Between the body of an air actuator and its port cover lies a 3 mm gap. This piece fills it, closes the cover's open air channels and passes air on to the body.

- Datum: body joint, midway between the bores; x across, y up, z toward the cover.
- The gap is a recess in the cover, 59.4 mm wide. It is 24.4 mm high out to x = ±20.1; beyond that it is open at top and bottom.
- Bores: 18 mm, at (±15.2, 0). Air enters them from the channels at (8.3, 3.2) and (−8.3, −3.2).
- Air also passes straight through at (±24.7, 9.5).
- Body side: a gasket in the body's recess, with rings 21.3 mm outside and 18.9 mm inside round the bores, and 5.7 mm rings round the outer air holes. The large rings must be kept out of the bores.
- Cover side: a rubber seal round each channel.
- Pistons: 14 mm wide ends come within 2.9 mm of the joint, 8 mm stubs within 0.5 mm.
- M5 bolts at (0, 9.5), with an 8 mm boss round it, and (±25.2, −10).
- 4 mm switches pass at (±29.2, ±5).
- Outline within the recess and 28.5 mm high at most; 1.0 MPa; 20,000 a year.

Spigots, tabs and holes all draw in one direction, so the piece is die-cast in A380. Both seal faces are milled flat, the spigots' straight outsides are milled to size along with the body side, and impregnation closes the pores.

The middle is 24 mm high, but the gasket's small rings reach 12.4 mm above centre and the lower bolt holes 12.7 mm below. Four tabs, 28.4 mm high over each pair, back the rings and surround the bolts. A notch clears the boss of the top bolt.

Two hollow spigots, 17.9 mm across and 2.5 mm high, locate the plate in the bores and hold the gasket in its recess. They end short of the pistons, and their 15 mm openings clear the piston ends.

The feed holes lie 7.6 mm from the bore axes, right under the spigot walls. A 3.6 mm gap in each wall lets the air in. Holes of 2.5 mm at their narrow end serve all four air paths.

The part in build123d (millimetres):

```python
"""Plate."""

import math
from build123d import *

UP = (Align.CENTER, Align.CENTER, Align.MIN)
SIDES = (-1, 1)
LEAD_IN = 0.4  # chamfer of the spigots
EDGE = 0.3  # broken edge
BORE_Y = 15.2
BORES = [(s * BORE_Y, 0) for s in SIDES]
PASSAGE_Y = 24.7
PASSAGE_V = 9.5
PASSAGES = [(s * PASSAGE_Y, PASSAGE_V) for s in SIDES]
GROOVE_Y = 29.2
GROOVE_V = 5
GROOVES = [(s * GROOVE_Y, t * GROOVE_V) for s in SIDES for t in SIDES]
TOP_BOLT, CORNER_BOLT = (0, 9.5), (25.2, -10)
BOLTS = [TOP_BOLT, *[(s * CORNER_BOLT[0], CORNER_BOLT[1]) for s in SIDES]]
COVER_H = 28.5
COVER_T = 14
DRAFT, PLATE_DRAFT, CORE_DRAFT, CORE_R = 1.3, 2, 2.5, 0.6  # for the dies
BOLT_HOLE_D = 5.3
SPIGOT_D, SPIGOT_BORE, SPIGOT_H = 17.9, 15, 2.5  # pilots in the bores
PLATE_T, PLATE_HALF_H, TAB_Y, PLATE_PLAY, PLATE_R, BOLT_BOSS_D = 3, 12, (20.3, 29.5), 0.2, 1.2, 8.4
RECESS_R = 0.5  # round the floor of the port cover's recess as cast; not used for the plate itself
SLOT_W = 4.4  # the switches slide in through the port cover
FEED_D, FEED_R, FEED_ANGLE, FEED_GAP = 2.5, 7.6, 25, 3.6  # a hole in the plate opens into each bore, at a gap in its spigot
FEEDS = [(s * (BORE_Y - FEED_R * math.cos(math.radians(FEED_ANGLE))), s * FEED_R * math.sin(math.radians(FEED_ANGLE))) for s in SIDES]


def spigots(stock=0):
    """Two hollow pilots that enter the bores and keep the gasket in its recess."""
    r, inner = SPIGOT_D / 2 + stock, SPIGOT_BORE / 2
    with BuildPart() as pilot:
        with BuildSketch(Plane.XZ):
            Polygon((inner, 0), (r, 0), (r, LEAD_IN - SPIGOT_H), (r - LEAD_IN, -SPIGOT_H), (inner + SPIGOT_H * math.tan(math.radians(CORE_DRAFT)), -SPIGOT_H), align=None)
        revolve(axis=Axis.Z)
    return [pilot.part.moved(Location(at)) for at in BORES]


def switch_slots(stock):
    """The slots in port cover and plate through which the switches slide in."""
    with BuildPart() as slots:
        with BuildSketch(Plane.XY.offset(COVER_T)), Locations(*[(y + math.copysign(SLOT_W, y), v) for y, v in GROOVES]):
            SlotCenterToCenter(2 * SLOT_W, SLOT_W + 2 * COVER_T * math.tan(math.radians(DRAFT)))
        extrude(amount=-COVER_T - stock, taper=DRAFT)
    return slots.part


def plate_block(stock, play=0, back=0):
    """The plate with its four tabs; with play, its recess in the port cover, out of which the tabs look."""
    with BuildPart() as block:
        with BuildSketch(Plane.XY.offset(-stock)) as outline:
            Rectangle(2 * TAB_Y[0], 2 * (PLATE_HALF_H + play))
            with Locations(*[(s * sum(TAB_Y) / 2, 0) for s in SIDES]):
                Rectangle(TAB_Y[1] - TAB_Y[0] + 2 * play, COVER_H + (2 if play else -PLATE_PLAY / 2))
            with Locations((0, TOP_BOLT[1] + BOLT_BOSS_D / 2)):
                SlotCenterToCenter(BOLT_BOSS_D, BOLT_BOSS_D - 2 * play, rotation=90, mode=Mode.SUBTRACT)
            fillet(outline.vertices().filter_by(lambda v: abs(abs(v.Y) - PLATE_HALF_H - play) < 0.01), PLATE_R)
        extrude(amount=stock + PLATE_T + back)
        draft(block.faces().filter_by(Plane.XY, reverse=True), Plane.XY, PLATE_DRAFT)
        rim = block.faces().sort_by(Axis.Z)[-1].edges()
        if not play:
            chamfer(rim, EDGE + back)
        elif stock:
            fillet(rim, RECESS_R)
    return block.part


def plate_outside(stock=0):
    with BuildPart() as plate:
        add(plate_block(stock, back=stock))
        add(switch_slots(stock), mode=Mode.SUBTRACT)
        for places, d in ((BOLTS[1:], BOLT_HOLE_D), (PASSAGES, FEED_D)):
            with BuildSketch(Plane.XY.offset(PLATE_T + 1)), Locations(*places):
                Circle(d / 2 + (PLATE_T + 1) * math.tan(math.radians(CORE_DRAFT)))
            extrude(amount=-PLATE_T - 1 - stock, taper=CORE_DRAFT, mode=Mode.SUBTRACT)
    return plate.part


stock = 0

with BuildPart() as plate:
    add(plate_outside(stock))
    with BuildSketch(), Locations(*BORES):  # the floors inside the spigots stay as cast
        Circle(SPIGOT_D / 2)
    extrude(amount=-SPIGOT_H, mode=Mode.SUBTRACT)
    add(spigots(stock))
    fillet(plate.edges().filter_by(GeomType.CIRCLE).filter_by(lambda e: abs(e.radius - SPIGOT_BORE / 2) < 0.01), CORE_R)
    with BuildSketch(Plane.XY.offset(-SPIGOT_H)), Locations(*FEEDS):  # gaps for the air
        Rectangle(FEED_GAP + stock, FEED_GAP, rotation=-FEED_ANGLE)
    extrude(amount=SPIGOT_H, taper=CORE_DRAFT, mode=Mode.SUBTRACT)
    with Locations(*FEEDS):
        Cone(FEED_D / 2 + PLATE_T * math.tan(math.radians(CORE_DRAFT)), FEED_D / 2, PLATE_T + stock, align=UP, mode=Mode.SUBTRACT)

result = plate.part
```
